- Holds the top guide roller of a forklift mast's fixed rail. It is fitted after the moving stage has been lowered in from above.
- Datum: roller axis. The roller's stub has a 39.9 mm spigot, and its shoulder seats 20 mm inside the face of a fixed crown plate.
- The crown plate offers two 17.5 mm holes for M16 bolts from outside, 46 mm below the axis and 32 mm to either side, with a 14 mm dowel hole midway.
- The fixed rail ends 68 mm below the axis.
- The moving stage passes 4.5 mm inside the stub's seat.
- Load: up to 40 kN fore and aft at the roller.
- 60 a year, indoors.

Because the stage goes in first, the roller needs a seat that bolts on afterwards. A flat plate does it. At 20 mm thick it fills the space between crown plate and stub seat, so no spacer is needed and nothing reaches toward the moving stage.

S355 is laser-cut to 104 x 123 mm. The lower edge stands on the rail's end. The M16 holes are tapped in the plate itself, since a nut inside would foul the 110 mm roller, which turns 5.5 mm inside the plate. The dowel fixes the position and helps the bolts against shear.

The roller's 40 kN acts 46 mm above the bolts, which makes 1.84 kN m. Across the row of three holes the plate carries about 80 MPa. A 40 mm hole takes the stub's spigot for welding, with 32 mm of metal on either side and 35 mm above.

The model, in build123d:

```python
"""Roller head.

Y is measured from the truck's front edge and Z from the ground: the roller axis runs along X at Y 278, Z 3218.
The plate's thickness is centred on X = 0.
"""

from functools import cache
from build123d import *

FLANGE_T = 20
OUTER_TOP = 3150
STAGGER = 23
INNER_Y = 255
MIDDLE_Y = INNER_Y + STAGGER
STUB_HOLE = 40
HEAD_ROLLER_Z, HEAD_DOWEL = 3218, (MIDDLE_Y, 3172)
HEAD_BOLTS = [(MIDDLE_Y + y, HEAD_DOWEL[1]) for y in (-32, 32)]
CUT = Mode.SUBTRACT


def poly(*corners, mode=Mode.ADD):
    """A polygon in the open sketch; a corner's third number is its radius."""
    with BuildSketch(mode=Mode.PRIVATE) as shape:
        Polygon(*[c[:2] for c in corners], align=None)
        for u, v, r in (c for c in corners if len(c) > 2):
            fillet(shape.vertices().sort_by_distance((u, v, 0))[0], r)
    add(shape.sketch, mode=mode)


def holes(d, *places):
    with Locations(*places):
        Circle(d / 2, mode=CUT)


@cache
def make_roller_head():
    with BuildPart() as head:
        with BuildSketch(Plane.YZ):
            poly((MIDDLE_Y - 52, OUTER_TOP), (MIDDLE_Y + 52, OUTER_TOP), (MIDDLE_Y + 52, HEAD_ROLLER_Z + 55, 15), (MIDDLE_Y - 52, HEAD_ROLLER_Z + 55, 15))
            holes(16, *HEAD_BOLTS)
            holes(14, HEAD_DOWEL)
            holes(STUB_HOLE, (MIDDLE_Y, HEAD_ROLLER_Z))
        extrude(amount=FLANGE_T / 2, both=True)
    return head.part


result = make_roller_head()
```
